A crop-spraying drone stands on four of these struts, which lean 15° outward from body to skid. Stations are in mm along the strut, from the skid's axis.

- Foot: sits in a clamp for 25 mm round stock, against a skid tube of 22 mm diameter. M4 cross bolt at 34, across the skid.
- Brace: a clamp for the same diameter, with an M4 bolt at 256.2, parallel to the skid. The brace ties left and right struts together.
- Top: a 25 mm socket with its shoulder at 574.3 and an M4 bolt at 536.3, across the skid.
- Load: 405 N upward, in a 3 g landing. It acts on the skid, 130 mm beyond the strut's foot along the skid.
- Mud, rain and farm chemicals.
- The works can't weld.
- 12,000 a year.

With round seats at every joint and no welding, plain tube does the job: 6061-T6, 25 mm outside with a 1.5 mm wall. It is sawn to 563.3 mm, from the skid's surface at station 11 to the socket's shoulder.

The landing load acts at 15° to the strut, so 405 × sin 15° = 105 N bends it. At the brace, 256 mm up, that makes 27 N m. Over a section modulus of 614 mm³ this is 44 MPa. The offset puts at most 405 × 0.130 = 53 N m, or 86 MPa, on the foot. Both are far below yield.

The brace's bolt runs parallel to the skid, so its hole lies on the neutral axis of the lean's bending. The other two holes are square to it, where the moment is smaller. All are 4.5 mm, clearance for M4, and are drilled in one jig so that they keep their angles. Anodising protects the tube against the chemicals.

The model, in FreeCAD:

```python
"""Leg."""

import math
import FreeCAD as App
import Part
from FreeCAD import Vector

X = Vector(1, 0, 0)
Y = Vector(0, 1, 0)
CLEAR = {3: 3.4, 4: 4.5, 5: 5.5, 8: 8.4}  # clearance holes, ISO 273
FLOOR_Z = 585
LEG_LEAN = 15
LEG_D = 25
GEAR_WALL = 1.5
SKID_D = 22
FOAM_D = 45
SKID_Z = FOAM_D / 2
BRACE_Z = 270
TEE_BOLT = 34
LEG_SOCKET_BOLT = 46
LEG_STOP = 8


def cos(degrees):
    return math.cos(math.radians(degrees))


LEG_SPAN = (FLOOR_Z - SKID_Z) / cos(LEG_LEAN)
BRACE_UP = (BRACE_Z - SKID_Z) / cos(LEG_LEAN)


def bore(at, way, d, length):
    """A hole through, centred on a point."""
    return Part.makeCylinder(d / 2, length, at - way * (length / 2), way)


def tube(d, wall, start, end, holes=(), hole_d=CLEAR[4]):
    """A tube along z, with cross holes for M4 bolts as (station, direction)."""
    base = Vector(0, 0, start)
    piece = Part.makeCylinder(d / 2, end - start, base)
    piece = piece.cut(Part.makeCylinder(d / 2 - wall, end - start, base))
    for z, way in holes:
        piece = piece.cut(bore(Vector(0, 0, z), way, hole_d, d + 2))
    return piece


LEG_TUBE = (LEG_D, GEAR_WALL, SKID_D / 2, LEG_SPAN - LEG_STOP, [(TEE_BOLT, Y), (BRACE_UP, X), (LEG_SPAN - LEG_SOCKET_BOLT, Y)])

result = tube(*LEG_TUBE)
Part.show(result)
```
